A magnet rotor that runs at 5000 r/min needs metal at both ends that can be drilled away to balance it. This ring is pressed on a knurled 26 mm steel seat against each end of the core, at the front in the 4 mm between a shaft collar and the core. It also stops magnets that lie between radius 19.2 and 22.7, must not short their field, has to stay tight up to 130 °C, and must keep inside the rotor's 46 mm outside; 40,000 a year.

Aluminium doesn't carry the magnets' field and drills cleanly, so the ring is turned from 6061-T6 bar, with bore and outside in one chucking.

It grows faster than the steel seat, by about 0.0003 mm/K at 26 mm. The bore is therefore 25.94 mm, and 0.06 mm of interference would last for some 200 K of warming, well past 130 °C.

An outside of 44 mm, less its broken edge, backs 2.3 of the magnets' 3.5 mm and stays 1 mm inside the rotor's surface. Between bore and rim lie 9 mm for drilling. A 4 mm hole, 3 mm deep at radius 18, takes out 0.1 g, or 1.8 g mm. The ring is 4 mm thick to fill the space at the collar, and the same ring fits the rear. All edges are broken by 0.5 mm, which helps it start on the seat.

The model, in CadQuery:

```python
"""Balance ring."""

import cadquery as cq

ROTOR_SEAT_D = 26
RING_D, RING_T, RING_GRIP = 44, 4, 0.06


def tube(bore, outside, length, edge):
    """The half section of a ring with four broken edges."""
    a, b = bore / 2, outside / 2
    return [(a, edge), (a + edge, 0), (b - edge, 0), (b, edge), (b, length - edge), (b - edge, length), (a + edge, length), (a, length - edge)]


RING_EDGE = 0.5

result = (
    cq.Workplane("XZ")
    .polyline(tube(ROTOR_SEAT_D - RING_GRIP, RING_D, RING_T, RING_EDGE))
    .close()
    .revolve(360, (0, 0, 0), (0, 1, 0))
)
```
